- End rib of a drone's fixed wing root, facing the removable wing across a 0.4 mm gap at y 372.
- Section here: leading edge x 1,190, trailing edge x 1,845, chord plane z 740; 93 mm deep at x 1,360. The upper skin is 1.5 thick, the lower 0.8.
- Two carbon tubes pass and are glued in: 55 mm at x 1,360, z 758, and 16 mm at x 1,520, z 755.
- Two connectors sit in it, bodies 40 mm at x 1,275, z 755 and 30 mm at x 1,466, z 757. Their flanges rest 3 mm behind the joint face.
- Foam is poured against its inner face. A separate 12 mm doubler behind it takes the spars' bearing loads.
- Rain can enter the gap.
- 80 a year, left and right alike.

The connector flanges settle the thickness: 3 mm, so that the connectors stand at the right depth when pushed against the back. Since a doubler takes the spar forces, 3 mm of plywood is enough to hold the skins' shape and the connectors.

Laser cutting places all four holes in one setting, which matters because tubes and connectors must meet the other wing half together. Each hole is 0.2 mm over its tube or connector, for glue.

The outline sits 1.7 mm under the upper surface and 0.9 under the lower, to suit the two skins, and 0.4 deeper near the nose, clear of their seam. The rib ends 50 mm ahead of the trailing edge. It has no lightening holes, since the foam would run out through them. The slot behind the rib's end, up to 13 mm high, must be taped over until the foam has set. Paint seals the face that rain reaches. A flat rib without countersinks serves both sides, but left and right ribs are painted on opposite faces.

CAD program (CadQuery, mm):

```python
"""Stub rib, drawn flat: x as in the brief, y up from the chord plane (the brief's z 740), z through the thickness from the rib's middle (the brief's y 370.3)."""

import math
import cadquery as cq

HULL_WALL, BOND = 1.5, 0.15
WING_Z = 740
HULL_W = 285
RIM_BEVEL = 0.02
SKIN = 0.8
EDGE = 1.8
EDGE_RAMP = 3.3
NOSE_RELIEF = 0.4
ROOT_Y = 372
JOINT_GAP = 0.4
ROOT_LEAD, ROOT_TRAIL = 1190, 1845  # leading edge, trailing edge
UPPER = (0.095, 0.26, 0.62, 0.195)
LOWER = (0.034, 0.14, 0.4, 0.045)
FLARE_FRONT = 42
FLARE_REAR = 14
FIT = 0.1
SPAR_X = 1360
SPAR_Z = 758
REAR_X = 1520
REAR_Z = 755
JOINER_D = 55
DOWEL_D = 16
JOINT_RIB_T = 3
POWER_X = 1275
POWER_Z = 755
POWER_PLUG_D = 40
SIGNAL_X = 1466
SIGNAL_Z = 757
SIGNAL_PLUG_D = 30
STUB_RIB_Y = ROOT_Y - (JOINT_GAP + JOINT_RIB_T) / 2


def steps(a, b, count):
    return [a + (b - a) * k / count for k in range(count + 1)]


def bezier(poles, t):
    return tuple((1 - t) ** 3 * a + 3 * t * (1 - t) ** 2 * b + 3 * t * t * (1 - t) * c + t ** 3 * d for a, b, c, d in zip(*poles))


def foil_poles(foil, chord, scale):
    nose, knee, flat, slope = foil
    return [(0, BOND), (0.1 * nose * chord, nose * scale), (knee * chord, EDGE + slope * (1 - knee) * scale), (flat * chord, EDGE + slope * (1 - flat) * scale)]


def edges_at(y):
    """Leading and trailing edge; inside the root they flare into the fuselage."""
    flare = ((ROOT_Y - y) / (ROOT_Y - HULL_W)) ** 2.5
    return ROOT_LEAD - FLARE_FRONT * flare, ROOT_TRAIL + FLARE_REAR * flare


def foil_line(y, side):
    """One face of an aerofoil, from the trailing edge to the nose."""
    lead, trail = edges_at(y)
    poles = foil_poles(UPPER if side > 0 else LOWER, trail - lead, ROOT_TRAIL - ROOT_LEAD)
    curve = [(lead + u, side * v) for u, v in (bezier(poles, t) for t in steps(1, 0, 14))]
    return [(trail + EDGE_RAMP, side * BOND), (trail, side * EDGE)] + curve


def inset(y, side, depth, plate):
    """The points of foil_line(y), moved inward by depth square to the surface, and so that a plate of that thickness fits."""
    points, ahead, behind = (foil_line(at, side) for at in (y, y + 0.05, y - 0.05))
    normals = [(side * (a[1] - b[1]) / math.dist(a, b), side * (b[0] - a[0]) / math.dist(a, b)) for a, b in zip(points, points[1:])]
    moved = []
    for k, p in enumerate(points):
        a, b = normals[max(k - 1, 0)], normals[min(k, len(normals) - 1)]
        size = math.hypot(a[0] + b[0], a[1] + b[1])
        n = ((a[0] + b[0]) / size, (a[1] + b[1]) / size)
        # inward is against the outward normal on the upper face's y, so the sign follows from the line's direction
        slope = sum((f - g) * m for f, g, m in zip(ahead[k], behind[k], n)) / 0.1
        d = (depth * math.hypot(1, slope) + plate / 2 * abs(slope)) * (2 / size if size < 1.9 else 1)
        if k in (0, len(points) - 1):
            moved.append((p[0] + d / n[0], p[1] + side * depth * RIM_BEVEL))
        else:
            moved.append((p[0] + d * n[0], p[1] + d * n[1]))
    return moved


def foil_side(y, side, depth, thickness, end, relief):
    """One face of an aerofoil, depth under its surface, from a square cut at end to the nose; the relief sets it deeper still near the nose, clear of the seam between the skins."""
    line, sunk = (inset(y, side, d, thickness) for d in (depth, depth + relief))
    a, b = line[1:3]
    cut = (end, b[1] + (a[1] - b[1]) * (end - b[0]) / (a[0] - b[0]))
    return [cut] + line[2:-4] + sunk[-4:]


thickness = JOINT_RIB_T
holes = [
    (SPAR_X, SPAR_Z - WING_Z, JOINER_D + 2 * FIT),
    (REAR_X, REAR_Z - WING_Z, DOWEL_D + 2 * FIT),
    (POWER_X, POWER_Z - WING_Z, POWER_PLUG_D + 2 * FIT),
    (SIGNAL_X, SIGNAL_Z - WING_Z, SIGNAL_PLUG_D + 2 * FIT),
]
deeper = HULL_WALL - SKIN + FIT
end = edges_at(STUB_RIB_Y)[1] - 50

upper = foil_side(STUB_RIB_Y, 1, SKIN + FIT + deeper, thickness, end, NOSE_RELIEF)
lower = foil_side(STUB_RIB_Y, -1, SKIN + FIT, thickness, end, NOSE_RELIEF)
knots = list(range(len(upper) - 1))

rib = (
    cq.Workplane("XY")
    .moveTo(*upper[0])
    .lineTo(*upper[1])
    .spline(upper[2:], parameters=knots, includeCurrent=True)
    .lineTo(*lower[-1])
    .spline(lower[-2:0:-1], parameters=knots, includeCurrent=True)
    .lineTo(*lower[0])
    .close()
)
for x, y, d in holes:
    rib = rib.moveTo(x, y).circle(d / 2)

result = rib.extrude(thickness / 2, both=True)
```
